- Carries torque from a gearbox to a track sprocket and holds the sprocket between two bearings.
- Datum: the gearbox's mounting face; distances run outwards.
- Gearbox: hollow output, 30 mm bore with an 8 mm keyway, open from -5 to -63 mm.
- Inner bearing 6206 (30 mm bore) from 42 to 58 mm; seal race, 30 mm bore, from 58 to 78.
- Sprocket hub, 30 mm bore with an 8 mm keyway, from 78 to 188.
- Outer bearing 6005 (25 mm bore) from 237 to 249. It floats in its housing.
- Peak load: 250 N m, with the track pulling 3.1 kN sideways at 144 mm.
- Hub and race must not wander along the shaft.
- Mud outside the seal; 400 a year.

One shoulder and one circlip can locate everything. A 36 mm collar ends at 42 mm; bearing, race and hub stack against it, and a ring in a groove just past 188 mm closes the stack. The outer end steps down to 28 and then 25 mm, so each part slides on from outside.

The shaft is 311 mm long, turned from C45, with two milled keyseats for 8 x 7 x 50 mm keys. A key's flat length of 42 mm carries 250 N m at about 130 MPa.

The hardest-worked stretch is the hub's keyseat. Counted together, the largest bending there, 141 N m, and the full 250 N m of torsion give about 107 MPa in the reduced section, before the notch effect; C45 yields above 300, which leaves room for the track's pretension.

The inner end stops 1 mm short of the gearbox's bore floor, so the shaft never pushes on the gears. Blackening leaves the bearing seats true.

The part in build123d (millimetres):

```python
"""Drive shaft. Z runs outwards from its inner end, which lies 62 mm inside the gearbox's mounting face."""

from math import atan2, cos, degrees, hypot, radians, sin
from build123d import *

SIDE, END, CUT = Plane.XZ, Plane.YZ, Mode.SUBTRACT


def polar(r, angle, aside=0.0, centre=(0, 0)):
    a = radians(angle)
    return centre[0] + r * cos(a) - aside * sin(a), centre[1] + r * sin(a) + aside * cos(a)


HULL_W = 310
WALL = 2
INSIDE_W = HULL_W - WALL
PAD_T = 10
PLATE_W = 547
PLATE_T = 4
SKIN_W = PLATE_W + PLATE_T
RING_T = 6
GEARBOX_W = INSIDE_W - RING_T
SHAFT_W = 240
BEARING_W = 344
HUB_W = 380
HUB_END_W = 490
KEY_LONG, KEY_W = 50, (270, 415)


def slab(sketch, z0, z1, plane=Plane.XY, mode=Mode.ADD):
    extrude(plane.offset(z0).location * sketch, amount=z1 - z0, dir=plane.z_dir, mode=mode)


def spin(sketch, mode=Mode.ADD):
    revolve(SIDE.location * sketch, Axis.Z, mode=mode)


def outline(points):
    """A polygon; a third number at a corner is its radius."""
    with BuildSketch() as sketch:
        Polygon(*[p[:2] for p in points], align=None)
        for p in points:
            if len(p) > 2:
                fillet(sketch.vertices().sort_by_distance((p[0], p[1], 0))[0], p[2])
    return sketch.sketch


def rounded(long, wide, r, centre=(0, 0), turn=0):
    with BuildSketch() as sketch:
        with Locations(centre):
            SlotOverall(long, wide, rotation=turn) if r >= wide / 2 else RectangleRounded(long, wide, r, rotation=turn)
    return sketch.sketch


def turning(a, b, c):
    """Degrees by which a path turns left at b."""
    return (degrees(atan2(c[1] - b[1], c[0] - b[0]) - atan2(b[1] - a[1], b[0] - a[0])) + 180) % 360 - 180


def heading(a, b):
    return degrees(atan2(b[1] - a[1], b[0] - a[0]))


def turned(outside, inside=(), start=0.0, edge=0.5):
    """Half section of a turned piece from steps (diameter, up to z), with its outside corners chamfered."""
    def steps(rows):
        return [(d / 2, z) for (d, z1), z0 in zip(rows, [start] + [z for _, z in rows]) for z in (z0, z1)]
    sharp, points = steps(outside) + steps(inside or [(0, outside[-1][1])])[::-1], []
    for a, b, c in zip(sharp[-1:] + sharp, sharp, sharp[1:] + sharp[:1]):
        room = min(hypot(b[0] - a[0], b[1] - a[1]), hypot(c[0] - b[0], c[1] - b[1]))
        broken = edge and b[0] > 0 and turning(a, b, c) > 0 and room > 3.2 * edge
        points += [polar(-edge, heading(a, b), 0, b), polar(edge, heading(b, c), 0, b)] if broken else [b]
    return outline(points)


steps = [(29.97, GEARBOX_W), (36, BEARING_W), (30.01, HUB_W), (29.97, HUB_END_W), (28.6, HUB_END_W + 1.6), (29.97, HUB_END_W + 8), (28, PLATE_W - PAD_T), (25.01, SKIN_W)]
with BuildPart() as part:
    spin(turned([(d, w - SHAFT_W) for d, w in steps]))  # k6 seats of a 6206, the seal race (trapped by the hub) and a 6005; DIN 471 groove
    for w in KEY_W:
        slab(rounded(KEY_LONG, 8, 4, (0, w - SHAFT_W), 90), 11, 16, END, CUT)  # DIN 6885 keyseat

result = part.part
```
